- Hangs a small camera under a toy drone, so that it can be tilted by hand.
- Datum: middle of the tilt axis; x along the axis, z up, lens toward -y.
- Belly: flat at z = 46, with pilot holes for 2 mm screws at y = ±10.5.
- Camera: under 20 g; its case is 30 mm wide and sweeps a radius of 17 mm. On each side a boss, 6.6 mm across and 0.9 mm high, carries an O-ring, 9.5 mm outside and 1.5 mm thick, to be squeezed by about a fifth.
- The camera goes in from below with its rings on. Then a knob with a 5 mm stem enters from each side, its inner face at x = ±18.17.
- Each stem has a lug 1.6 mm wide, 4.8 mm from the axis to its tip, and 1.05 mm deep from the knob's face. It points up when the camera is level, and must stop there and 45° further toward the lens.
- 60,000 a year.

A fork with two 2 mm cheeks suits a camera that is held from both sides. The cheeks stand 1.1 mm off the case. They spring out slightly against the knobs, which leaves the rings squeezed by about a fifth. That friction holds the tilt.

The rings must slide in without rolling off, so the cheeks' lower ends flare. A shallow saddle on each cheek stops the ring at the right height, and the pivot holes line up for the stems. Round each 5.2 mm hole, a recess lets the lug swing through 45°, and its ends are the stops.

The fork's crown is at z = 19.6, above the camera's 17 mm sweep. From there a 16 x 12 mm neck rises to the belly. It is cored out to a 1.2 mm wall, which grows to 2 mm at the foot of the flanks, so that it doesn't sink. Two 1.8 mm ears take the screws.

I mould it in ABS. Two slides form the flanks and the pivot holes.

The part in FreeCAD (millimetres):

```python
"""Camera bracket. About the camera's pivot."""

import math
import FreeCAD as App
import Part
from FreeCAD import Vector

WALL = 1.2
DRAFT = 1
CORNER_R = WALL / 2  # inside corners of the neck's pocket, and those outside where the neck meets the fork
CLEAR = 2.3
BELLY_Z = 100
CAMERA_Z = 54
TILT_RANGE = (0, 45)
CASE_W = 30
RING_BORE, RING_CORD, RING_GAP = 6.5, 1.5, 1.1  # O-ring 6.5 x 1.5, squeezed a fifth once the cheek bears on its knob
RING_SEAT_D = RING_BORE + 0.1
SADDLE_T = 0.8
CHEEK_T, NECK_W, NECK_L, BRACKET_EAR, BRACKET_T = 2, 16, 12, 10.5, 1.8
CHEEK_X = CASE_W / 2 + RING_GAP
STEM_D = 5
LUG_W, LUG_R, LUG_H = 1.6, 4.8, 1.05  # on the knob's stem; it ends the tilt both ways
KNOB_X = CHEEK_X + CHEEK_T + 0.07
BRACKET_H = BELLY_Z - CAMERA_Z
NECK_FLOOR = 21.2  # the neck is cored out down to here

XZ = App.Placement(Vector(), App.Rotation(Vector(1, 0, 0), 90))
YZ = App.Placement(Vector(), App.Rotation(Vector(1, 1, 1), 120))


def tan(angle):
    return math.tan(math.radians(angle))


def polar(radius, angle, centre=(0, 0)):
    return centre[0] + radius * math.cos(math.radians(angle)), centre[1] + radius * math.sin(math.radians(angle))


def rounded(cup, radius, rim):
    """A cup or a pocket with all its edges rounded, but those of its rim, which lies at that height."""
    return cup.makeFillet(radius, [e for e in cup.Edges if abs(e.CenterOfMass.z - rim) > 0.01])


def prism(points, plane, half):
    """A polygon in that plane, drawn out by half to each side."""
    corners = [plane.multVec(Vector(u, v, -half)) for u, v in points]
    face = Part.Face(Part.makePolygon(corners + corners[:1]))
    return face.extrude(plane.Rotation.multVec(Vector(0, 0, 2 * half)))


YOKE_OUTSIDE = [(CHEEK_X + CHEEK_T + 0.1, -7), (CHEEK_X + CHEEK_T - 0.15, 13.5), (NECK_W / 2 + 3.5, 21.5), (NECK_W / 2 + 0.4, 22), (NECK_W / 2, BRACKET_H)]


def neck_pocket():
    sections = []
    for z in (BRACKET_H, NECK_FLOOR):
        inset = WALL + (BRACKET_H - z) * tan(DRAFT)
        x, y = NECK_W / 2 - inset, NECK_L / 2 - inset
        sections.append(Part.makePolygon([Vector(-x, -y, z), Vector(x, -y, z), Vector(x, y, z), Vector(-x, y, z), Vector(-x, -y, z)]))
    return rounded(Part.makeLoft(sections, True, True), CORNER_R, BRACKET_H)


def yoke_blank(half):
    """The bracket's outline, seen from the front, drawn out by half to each side."""
    blank = prism(YOKE_OUTSIDE + [(-x, z) for x, z in reversed(YOKE_OUTSIDE)], XZ, half)
    corners = [e for e in blank.Edges if abs(e.CenterOfMass.y) < 0.01 and abs(e.CenterOfMass.z - YOKE_OUTSIDE[3][1]) < 0.01]
    return blank.makeFillet(CORNER_R, corners)


def pivot_core(length):
    """What a side core leaves in the right cheek: the pivot hole, and the sector in which the knob's lug swings."""
    ends = [(polar(LUG_W / 2, angle + turn), angle) for angle, turn in zip((90 + TILT_RANGE[0], 90 + TILT_RANGE[1]), (-90, 90))]
    tips = [polar(LUG_R + 0.2, angle, foot) for foot, angle in ends]
    middle = polar(math.hypot(*tips[0]), 90 + sum(TILT_RANGE) / 2)
    x = KNOB_X - LUG_H - 0.15
    sides = Part.makePolygon([Vector(x, *p) for p in (tips[1], ends[1][0], ends[0][0], tips[0])])
    arc = Part.Arc(*[Vector(x, *p) for p in (tips[0], middle, tips[1])]).toShape()
    sector = Part.Face(Part.Wire(sides.Edges + [arc])).extrude(Vector(length - CHEEK_T / 2 - 0.15, 0, 0))
    hole = Part.makeCylinder(STEM_D / 2 + 0.1, length, Vector(CHEEK_X - 0.2, 0, 0), Vector(1, 0, 0))
    return sector.fuse(hole).removeSplitter()


inside = [(CHEEK_X + 0.7, -7), (CHEEK_X + 0.04, -5), (CHEEK_X - 0.2, 12.6), (NECK_W / 2 + 2.5, 19.6)]  # from a lead-in for the ring
saddle = prism([(CHEEK_X - SADDLE_T, 2.5), (CHEEK_X + 1, 2.5), (CHEEK_X + 1, 13.7), (CHEEK_X - SADDLE_T - 0.12, 13.7)], XZ, 20)
saddle = saddle.cut(Part.makeCylinder(RING_SEAT_D / 2 + RING_CORD + 0.1, 2 * KNOB_X, Vector(-KNOB_X, 0, 0), Vector(1, 0, 0)))

bracket = yoke_blank(20)
bracket = bracket.cut(prism(inside + [(-x, z) for x, z in reversed(inside)], XZ, 20))
bracket = bracket.fuse([saddle, saddle.mirror(Vector(), Vector(1, 0, 0))]).removeSplitter()
knees = [
    e for e in bracket.Edges
    if abs(e.CenterOfMass.y) < 0.01 and abs(e.CenterOfMass.x) < CHEEK_X and inside[2][1] + 0.01 < e.CenterOfMass.z < NECK_FLOOR
]
bracket = bracket.makeFillet(CHEEK_T / 2, knees)  # the yoke's knees

reach = BRACKET_EAR + 3.2
half = [(3, -7), (NECK_L / 2 - 0.9, -3), (NECK_L / 2, BRACKET_H - BRACKET_T), (reach, BRACKET_H - BRACKET_T), (reach, BRACKET_H)]
side = prism(half + [(-y, z) for y, z in reversed(half)], YZ, 30)
roots = [
    e for e in side.Edges
    if abs(e.CenterOfMass.x) < 0.01
    and abs(abs(e.CenterOfMass.y) - NECK_L / 2) < 0.01
    and abs(e.CenterOfMass.z - (BRACKET_H - BRACKET_T)) < 0.01
]
side = side.makeFillet(BRACKET_T / 2, roots)  # the ears' roots
bracket = bracket.common(side)

holes = [Part.makeCylinder(CLEAR / 2, BRACKET_T, Vector(0, y, BRACKET_H - BRACKET_T)) for y in (-BRACKET_EAR, BRACKET_EAR)]
bracket = bracket.cut([neck_pocket(), *holes])
core = pivot_core(4)
bracket = bracket.cut([core, core.mirror(Vector(), Vector(1, 0, 0))])

result = bracket.removeSplitter()
Part.show(result)
```
